In a three-pole 20 A motor breaker, each arc is blown into a stack of six steel plates. This part holds one stack in its chamber and insulates it. Heights count from the chamber floor, depths from the stack's mouth, which faces the contacts.

- Chamber: 12.5 mm wide at the floor, 20.5 mm high, 15.6 mm between its stops. Above 16.6 mm, hanging walls leave 10.3 mm.
- Plates: 9.4 x 14.2 x 0.8 mm, the lowest underside at 2.5 mm, then every 2 mm. Gas must not drive them toward the outlet.
- A metal runner, 9.4 mm wide and 0.8 mm thick, lies on the floor along the whole depth and must be kept down.
- A live horn, 7 mm wide, lies between heights 14.3 and 15.5 mm and reaches 12.1 mm deep.
- Gas must leave between the plates, not past the horn.
- The part must not feed a flame. Faults reach 50 kA.
- 1,800,000 a year.

Six plates have to sit still in a gas blast with insulation on both sides. I use two cheeks joined by a wall at the outlet end, injection moulded in PBT-GF30 V0, which is flame retardant.

The mould draws along the plate grooves, so their draft does the holding. Each pair of grooves is 9.6 x 1.0 mm at the mouth and narrows to about 9.3 x 0.7 mm, and the 9.4 x 0.8 mm plate wedges near the end. The grooves stop 1.2 mm short of the outlet, so gas can't push a plate out.

The joining wall is 2.5 mm thick and stands 0.8 mm beyond the horn. It fills the height from 14.8 mm almost to the ceiling. Without it, gas would pass over the stack.

A rebate under the cheeks fits over the runner and keeps it on the floor. Above 16.5 mm the cage narrows to 10.2 mm to pass between the hanging walls.

CAD program (CadQuery, mm):

```python
"""Chute cage. The chamber floor is at z = 6.5, and the stack's mouth at y = 0."""

import math

import cadquery as cq

DRAFT = 0.55
RIB = 1.2
FLOOR = 6.5
DECK = 27
SEAM = 30
CHUTE_L = 15.4
PLATE_HALF = 4.7
PLATE_T = 0.8
PLATE_Z = 9
PLATE_PITCH = 2
PLATES = 6

FRONT = cq.Plane(origin=(0, 0, 0), xDir=(-1, 0, 0), normal=(0, 1, 0))


def block(workplane, half_width, z0, z1, length):
    """A drafted block, symmetric about x = 0, that narrows away from its workplane."""
    return (
        workplane.moveTo(0, (z0 + z1) / 2)
        .rect(2 * half_width, z1 - z0)
        .extrude(length, taper=DRAFT)
    )


# the arch narrows towards y = 0, so its opening widens that way
back = cq.Workplane("XZ", origin=(0, CHUTE_L, 0))
spread = CHUTE_L * math.tan(math.radians(DRAFT))
arch = (
    block(back, 6.15, FLOOR, 23, CHUTE_L)
    .union(block(back, 5.1, 22, DECK - 0.05, CHUTE_L))
    .cut(block(cq.Workplane(FRONT), 3.8 + spread, 0, 21.3 + spread, CHUTE_L))
)

# room for the horn; the wall beyond it sends the gas through the plates
horn_room = block(cq.Workplane(FRONT), 3.9, PLATE_Z, SEAM, CHUTE_L - 2.5)

# a rebate that holds the runner down
rebate = (
    cq.Workplane(FRONT)
    .moveTo(0, FLOOR)
    .rect(2 * PLATE_HALF + 0.4, 2 * PLATE_T + 0.3)
    .extrude(CHUTE_L, taper=DRAFT)
)

# the plates wedge in tapered grooves
grooves = (
    cq.Workplane(FRONT)
    .pushPoints([(0, PLATE_Z + PLATE_T / 2 + k * PLATE_PITCH) for k in range(PLATES)])
    .rect(2 * PLATE_HALF + 0.2, PLATE_T + 0.2)
    .extrude(CHUTE_L - RIB, taper=DRAFT)
)

result = arch.cut(horn_room).cut(rebate).cut(grooves)
```
